Head plate of a hanging tool arm; everything below the wrist hangs on it. Datum: centre of its upper face.

- From above: a spindle flange, 120 mm across, with six M8 screws on a 96 mm circle reaching 10 mm below the datum, and a pilot 39.9 mm across and 9 mm long.
- Also above: a brake disc on six M8 screws on a 178 mm circle, with lock nuts underneath.
- Below: a 70 mm square tube with 3 mm wall, welded on centre.
- Loads: 1.6 kN hanging, 370 Nm bending when the load is tilted, 220 Nm from the brake.
- The arm must hang square to the spindle.
- Made for 40 arms a year.

One disc can serve both bolt circles and the tube, so this is a single laser-cut plate of S235, 196 mm across and, once faced, 12 mm thick. The rim lies 9 mm outside the 178 mm circle, whose six holes are 9 mm for through screws and nuts.

The spindle's screws have no room for nuts beside the tube, so their six M8 holes are tapped in the plate. The 12 mm thickness takes all 10 mm of their reach. The worst screw carries 4 × 370 / (6 × 0.096) + 1,600 / 6 = 2.8 kN. It sits at most 13 mm outside the tube's wall, so the plate bends little.

Welding on the tube can pull the plate out of true, and the spindle's flange bears on the upper face. The plate is therefore cut 15 mm thick, and its upper face is milled square to the tube after welding, down to 12 mm. The 40 mm pilot bore and the threads are made in the same setting, which places them true to the finished arm.

The model, in build123d:

```python
"""Arm flange, as finished. z = 0 is the centre of its lower face; the brief's datum lies at z = 12."""

from math import cos, radians, sin
from build123d import *

LIP_D = 196
LIP_T = 12
DISC_PCD = 178
WRIST_PCD = 96
WRIST_PILOT = 40
CLEARANCE = {4: 4.5, 5: 5.5, 6: 6.6, 8: 9, 10: 11, 12: 13.5, 16: 17.5}
UP, DOWN = (Align.CENTER, Align.CENTER, Align.MIN), (Align.CENTER, Align.CENTER, Align.MAX)
PZ = (0, 0, 1)


def facing(point, normal):
    """A place whose z points out of the face that it lies on."""
    return Location(Plane(origin=point, z_dir=normal))


def ring(diameter, count, start=0):
    return [(diameter / 2 * cos(radians(a)), diameter / 2 * sin(radians(a))) for a in (start + 360 / count * k for k in range(count))]


def on(z, points, normal=PZ):
    return [facing((x, y, z), normal) for x, y in points]


def holes(places, d, depth):
    with Locations(*places):
        Cylinder(d / 2, depth, align=DOWN, mode=Mode.SUBTRACT)


DISC_HOLES = ring(DISC_PCD, 6, 30)
WRIST_HOLES = ring(WRIST_PCD, 6)


def disc_flange(bore):
    Cylinder(LIP_D / 2, LIP_T, align=UP)
    holes([Pos(0, 0, LIP_T)], bore, LIP_T)
    holes(on(LIP_T, DISC_HOLES), CLEARANCE[8], LIP_T)


with BuildPart() as part:
    disc_flange(WRIST_PILOT)
    holes(on(LIP_T, WRIST_HOLES), 8, LIP_T)

result = part.part
```
